Seven shaft ends on each robot need the same retaining piece, which keeps a ring or gear from walking off. Four are 30 mm pins, carrying a rod-end ball whose face is 35 mm across or a sleeve of 40. One is a 35 mm motor shaft with a pinion. Two are 40 mm pins with a bearing whose inner ring may be touched up to 49 mm diameter. Every shaft stops 1 mm short of the face to be held and has an M12 thread in its centre, for a class 12.9 screw with thread lock and an 18 mm head. Side loads are small. At 300 robots that makes 2100 a year, in dusty halls.

One size for all seven places saves sorting, so the largest shaft sets the diameter. At 46 mm it overlaps the 40 mm pins by 3 mm all round and stays inside the 49 mm limit of the bearing's inner ring. On the pinion and the sleeve it bears on more, 4.7 and 3.4 mm clear of their chamfers. On the balls it covers the whole face, which is only 2.5 mm wide.

Since each shaft ends 1 mm short, the piece clamps the ring and not the shaft. It then has to bridge the gap between the 18 mm screw head and the ring. I make it 6 mm thick, in S355, but that doesn't bear the full pull of the screw. On the 40 mm pins the ring supports it at a radius of about 21 mm and the head presses at about 8, so a pull F bends the section across the hole with F x 13 mm / π. That section, 32.5 x 6 mm, has a modulus of 195 mm³ and yields from about 17 kN. At its usual 140 N m the screw pulls some 70 kN, and would dish the disc onto the shaft's end. I therefore have the screw tightened to only 25 N m at all seven places, and note that torque in the model for the assembly drawing. That gives 10 to 14 kN, enough for small side loads, and the thread lock keeps the screw from working loose. The hole is 13.5 mm, a normal clearance for M12.

A flat disc with one hole is a laser job from plate. Zinc plating keeps rust away where the paint would be squeezed off.

The model, in OpenSCAD:

```openscad
// End washer.

$fn = 96;

clearance_m12 = 13.5;
end_washer = [46, clearance_m12, 6];  // its M12 screw is tightened to 25 N m at all seven places; the usual 140 would dish it

eps = 0.01;

module disc(size) {
    difference() {
        cylinder(d = size[0], h = size[2]);
        translate([0, 0, -eps])
            cylinder(d = size[1], h = size[2] + 2 * eps);
    }
}

disc(end_washer);
```
